On a spraying drone, liquid comes along the arm in a hose and must reach a spray nozzle below. Design the piece that carries the nozzle and feeds it. Depths are under the arm's axis.

- Mount: a flat clamp face at 19 mm, 46 mm across the arm and 10 mm along it. Two M3 screws, 18.5 mm either side, end at 28 mm and take nuts from below.
- Hose: arrives along the arm from inboard, at 31 mm, in a push-in fitting with an M6 thread 6 mm long and a sealing ring that needs a flat 13 mm wide.
- Nozzle body: M10 × 1 male thread, 9 mm long, pointing up; its shoulder seats at 66 mm.
- 0.5 L/min of crop chemicals at up to 3.5 bar.
- Parked, the arm rests on the nozzle with a few newtons.
- 120 a year.

The liquid would attack bare aluminium, and the loads are small, so I turn this from acetal rod. It resists most sprays and takes threads well. Only the flange and the hose port need the mill.

The flange, 46 × 22 × 4 mm, covers the clamp face and has two 3.4 mm holes, so the nuts sit beneath it. From it a 20 mm stem runs down to 66 mm. On the inboard side a flat lies 7.5 mm from the axis, which gives the fitting's sealing ring a plane 13.2 mm wide. The M6 port there is threaded 6.5 mm deep and goes on to meet a 4 mm bore in the middle. At 0.5 L/min the liquid moves at 0.7 m/s in that bore, so little pressure is lost.

The lower end is threaded M10 × 1 for 10 mm. Three round grooves lie above the thread and leave a 14 mm core, with 5 mm of wall round the bore.

The part in build123d (millimetres):

```python
"""Nozzle stem."""

from build123d import *

CLEAR = {3: 3.4, 4: 4.5, 5: 5.5}  # clearance holes
DOWN = (Align.CENTER, Align.CENTER, Align.MAX)
SIDES = (1, -1)
SADDLE_W = 46
SADDLE_H = 19
SADDLE_SCREW_Y = 18.5
STEM_FLANGE_W, STEM_FLANGE_T, STEM_PORT, STEM_FLAT, STEM_END, STEM_BORE = 22, 4, 31, 7.5, 66, 4
STEM_R, STEM_CORE_R, STEM_GROOVES, STEM_GROOVE_W, STEM_THREAD, STEM_THREAD_L = 10, 7, (37.5, 42.5, 47.5), 3, 10, 10  # round grooves, all above the thread
STEM_NECK, STEM_FLAT_END = SADDLE_H + STEM_FLANGE_T, STEM_GROOVES[0] + STEM_GROOVE_W / 2

with BuildPart() as stem:
    with BuildSketch(Plane.XY.offset(-SADDLE_H)):
        RectangleRounded(STEM_FLANGE_W, SADDLE_W, 3)
    extrude(amount=-STEM_FLANGE_T)
    with Locations((0, 0, -STEM_NECK)):
        Cylinder(STEM_R, STEM_END - STEM_NECK, align=DOWN)
    with BuildSketch(Plane.XZ):
        with Locations(*[(STEM_CORE_R + STEM_GROOVE_W, -z - STEM_GROOVE_W / 2) for z in STEM_GROOVES]):
            SlotOverall(2 * STEM_GROOVE_W, STEM_GROOVE_W)
    revolve(axis=Axis.Z, mode=Mode.SUBTRACT)
    with Locations((-STEM_FLAT, 0, -STEM_NECK)):
        Box(STEM_R, 2 * STEM_R, STEM_FLAT_END - STEM_NECK, align=(Align.MAX, Align.CENTER, Align.MAX), mode=Mode.SUBTRACT)
    with Locations(Pos(-STEM_FLAT, 0, -STEM_PORT) * Rot(0, -90, 0)):  # M6 port for the hose fitting
        CounterBoreHole(5 / 2, 6 / 2, 6.5, 9)
    with Locations(Pos(0, 0, -STEM_END) * Rot(180, 0, 0)):  # M10 x 1 for the nozzle body
        CounterBoreHole(STEM_BORE / 2, STEM_THREAD / 2, STEM_THREAD_L, STEM_END - STEM_PORT)
    with Locations(*[(0, s * SADDLE_SCREW_Y) for s in SIDES]):
        Hole(CLEAR[3] / 2)

result = stem.part
```
